The light foam body of a toy drone sits over a plastic chassis. This part lies along the body's crown and clamps the body down.

Datum: x aft from the nose, z up from the floor, all on the centreline.

- Chassis bosses end at x = 41, 115.5 and 172.5, at z = 70, 74 and 74. Each has a pilot hole for a 1.4 mm tapping screw, 4 mm long, with a head 2.7 wide and 1.15 high.
- The foam's crown above them is at z = 78.6, 82 and 81.5. It has a recess 9 mm wide and 0.3 mm deep, and over each boss a drafted hole, 4.9 to 5.1 mm across within the foam.
- The foam must be held without rattle and without screw heads bearing on it.
- Lifted by its body, the craft hangs about 72 g of chassis on this part: 0.7 N.
- It is in full view, so no screw head may stand out.
- Yearly need: 100,000.

The screws must pull on the chassis and not on the foam. So this is a band with three posts, which reach down through the foam and land on the bosses. The posts set how far the band comes down: its underside ends 0.6 mm below the crown, in a recess 0.3 mm deep. The foam is squeezed by 0.3 mm and can't rattle.

The band is 0.7 mm thick and 8.6 mm wide, and follows the crown for 140 mm. It is too limp to spread 0.7 N over all that length: between the rear two posts, 57 mm apart, 0.2 N bows it by 0.3 mm (PP at 1400 N/mm²), which is the whole squeeze. So it holds the foam mainly round the posts. An 8.6 mm length of band at each, half round at the band's two ends and less the 5 mm hole, makes 147 mm² in all and 0.005 N/mm², which light foam bears easily.

Each post is 4.5 mm across at its foot, with a 3 mm well from above. The screw's head sits at the bottom of the well, on a 1 mm floor, out of sight. A 4 mm screw then has 3 mm left for the boss.

It is injection moulded in PP. The parting follows the band's curve, and pins form the wells with 0.6 degrees of draft. Two small domes stand on the top face.

CAD program (build123d, mm):

```python
"""Spine strip."""

import functools
import math
from build123d import *

PIN_DRAFT = 0.6
WALL = 0.7  # PP shells
MID = 62  # widest line of the foam body
FUSELAGE = [  # x, half width, underside, top, widest line, fullness of the lower half
    (0, 0.8, 54, 55.4, 54.7, 2), (1, 4, 51, 58.4, 54.7, 2), (4, 7.4, 48, 61.6, 54.8, 2), (10, 11, 45.6, 65.2, 55.4, 2.1),
    (20, 15, 44, 70, 56.8, 2.3), (31, 18.3, 43.5, 75.6, 58.6, 2.6), (41, 20.2, 43.5, 78.6, 60, 2.9), (55, 21.5, 43.5, 80.8, 61.4, 3.1),
    (80, 21.7, 43.5, 82, MID, 3.2), (130, 21.7, 43.5, 82, MID, 3.2), (175, 21.2, 43.5, 81.5, MID, 3.2), (225, 20.6, 44, 81.2, MID, 3),
    (275, 19.3, 45.5, 80.2, MID, 2.8), (305, 17.6, 48, 79, MID, 2.6), (330, 15.6, 50.5, 77.6, MID, 2.5), (360, 12.6, 54, 75, MID, 2.5),
    (390, 9.4, 57.5, 71, MID, 2.5)]
SPINE_XS = (41, 115.5, 172.5)
SPINE_W, SPINE_PIPS = 8.6, (82, 138)
POST_D, POST_BORE, POST_FOOT = 4.5, 3, 1
POST_ZS = (70, 74, 74)  # where the posts land on the chassis bosses
SMALL_SCREW = 1.4


def smooth(given, count, crowd):
    """Rows on smooth curves through the given ones, which never overshoot them; crowd draws them together toward the first row, or the last if negative."""
    steps = [math.hypot(b[0] - a[0], b[1] - a[1]) for a, b in zip(given, given[1:])]
    rates = [[(v - u) / h for u, v in zip(a, b)] for a, b, h in zip(given, given[1:], steps)]
    slopes = [rates[0], *([2 * p * q / (p + q) if p * q > 0 else 0 for p, q in zip(a, b)] for a, b in zip(rates, rates[1:])), rates[-1]]
    rows = []
    for f in (i / (count - 1) for i in range(count)):
        s, k = sum(steps) * (f - crowd * f * (1 - f)), 0
        while k < len(steps) - 1 and s > steps[k]:
            s, k = s - steps[k], k + 1
        t, h = s / steps[k], steps[k]
        rows.append([(1 + 2 * t) * (1 - t) ** 2 * a + t * (1 - t) ** 2 * h * p + t * t * (3 - 2 * t) * b + t * t * (t - 1) * h * q
                     for a, b, p, q in zip(given[k], given[k + 1], slopes[k], slopes[k + 1])])
    return rows


@functools.cache
def stations():
    return smooth(FUSELAGE, 34, 0.85)


def spine_band(above, below, width):
    """A band along the crown of the fuselage, between two heights over it."""
    crown = [(r[0], r[3]) for r in stations() if 25 < r[0] < 205]
    with BuildPart() as band:
        with BuildSketch(Plane.XZ):
            with BuildLine():
                top, under = (Spline([(x, z + d) for x, z in crown]) for d in (above, below))
                Line(top @ 0, under @ 0)
                Line(top @ 1, under @ 1)
            make_face()
        extrude(amount=width, both=True)
        with BuildSketch():
            SlotCenterPoint(((SPINE_XS[0] + SPINE_XS[2]) / 2, 0), (SPINE_XS[2], 0), width)
        extrude(amount=100, mode=Mode.INTERSECT)
    return band.part


def crown_z(x):
    a, b = next((a, b) for a, b in zip(stations(), stations()[1:]) if b[0] > x)
    return a[3] + (b[3] - a[3]) * (x - a[0]) / (b[0] - a[0])


with BuildPart() as strip:
    add(spine_band(0.1, 0.1 - WALL, SPINE_W))
    for x, z in zip(SPINE_XS, POST_ZS):
        with BuildPart():
            with BuildSketch(Plane((x, 0, z))):
                Circle(POST_D / 2)
            extrude(amount=crown_z(x) - z + 1, taper=-PIN_DRAFT)
            add(spine_band(5, -0.3, SPINE_W), mode=Mode.SUBTRACT)
    for x, z in zip(SPINE_XS, POST_ZS):
        with BuildSketch(Plane((x, 0, z + POST_FOOT))):
            Circle(POST_BORE / 2)
        extrude(amount=16, taper=-PIN_DRAFT, mode=Mode.SUBTRACT)
    with Locations([(x, 0, z) for x, z in zip(SPINE_XS, POST_ZS)]):
        Hole(SMALL_SCREW / 2 + 0.05, 2)
    with Locations([(x, 0, crown_z(x) + 0.4) for x in SPINE_PIPS]):
        Sphere(1.6, arc_size1=35, align=(Align.CENTER, Align.CENTER, Align.MAX))

result = strip.part
```
